- A tracked pool cleaner scrapes along steps and coved wall feet. This piece takes the rubbing on its flank, low down between the wheels, and is replaced when worn.
- It lies on a flat, painted aluminium plate 3 mm thick. Datum: midway between the axles, and the floor.
- The plate has four 4.5 mm holes at ±38.5 and ±115.5 mm along the travel, 32 mm above the floor. Behind them a plastic block has M4 threads 18 mm deep.
- At that height the plate is flat for 160 mm either side of the datum, and from 11 mm above the floor upward.
- Sideways push: up to 120 N, at 0.4 m/s, on tile and grout.
- Nothing hard may stand out and scratch the tiles.
- Chlorinated water; 300 pieces a year.

The piece must wear instead of the paint, and must not mark tiles. HDPE slides well on wet tile, takes up almost no water and costs little.

A plain bar 278 × 20 × 6 mm covers all four holes and leaves 23.5 mm beyond the outer ones. It stays inside the plate's flat length of 320 mm.

The screws are countersunk M4, and their heads lie 1.5 mm deep, under a 9 mm counterbore. Flush heads would allow no wear at all: the first tenth of a millimetre rubbed off would leave four steel heads standing out against the tiles. The countersink is 2.3 mm deep, which leaves 2.2 mm of plastic under each head, and an M4 × 25 screw reaches 17.5 mm into the 18 mm of thread. The strip is changed before it has worn down to 4.5 mm.

A 1.8 mm chamfer runs round the outer face so that the edge rides over grout lines, and the corners have a 2 mm radius. A chamfer of 0.8 mm would wear off before the strip is due for change; this one still has 0.3 mm left then.

The strip is milled from 6 mm sheet, with outline, chamfer and holes in one clamping. It needs no tool of its own.

The model, in CadQuery:

```python
"""Wear strip, drawn lying flat: x along the travel, y up, z outward from the plate.

The origin is the middle of its back face, on the plate, 32 mm above the floor and midway between the axles.
"""

import cadquery as cq

STRIP_L = 278
STRIP_H = 20
STRIP_T = 6
STRIP_PITCH = 77
STRIP_SCREWS_Y = [STRIP_PITCH * (k - 1.5) for k in range(4)]
STRIP_WEAR, STRIP_HEAD_D = 1.5, 9  # the screw heads lie this deep, under a counterbore; the strip is changed before they meet the tiles


def countersunk(places, d):
    """Holes for ISO 10642 heads."""
    return places.cskHole(1.1 * d, 2 * 1.12 * d, 90)


def make_wear_strip():
    screws = [(y, 0) for y in STRIP_SCREWS_Y]
    strip = (
        cq.Workplane("XY")
        .box(STRIP_L, STRIP_H, STRIP_T, centered=(True, True, False))
        .edges("|Z")
        .fillet(2)
        .faces(">Z")
        .edges()
        .chamfer(1.8)
        .faces(">Z")
        .workplane()
        .pushPoints(screws)
        .hole(STRIP_HEAD_D, STRIP_WEAR)
    )
    return countersunk(strip.faces(">Z").workplane(offset=-STRIP_WEAR).pushPoints(screws), 4)


result = make_wear_strip()
```
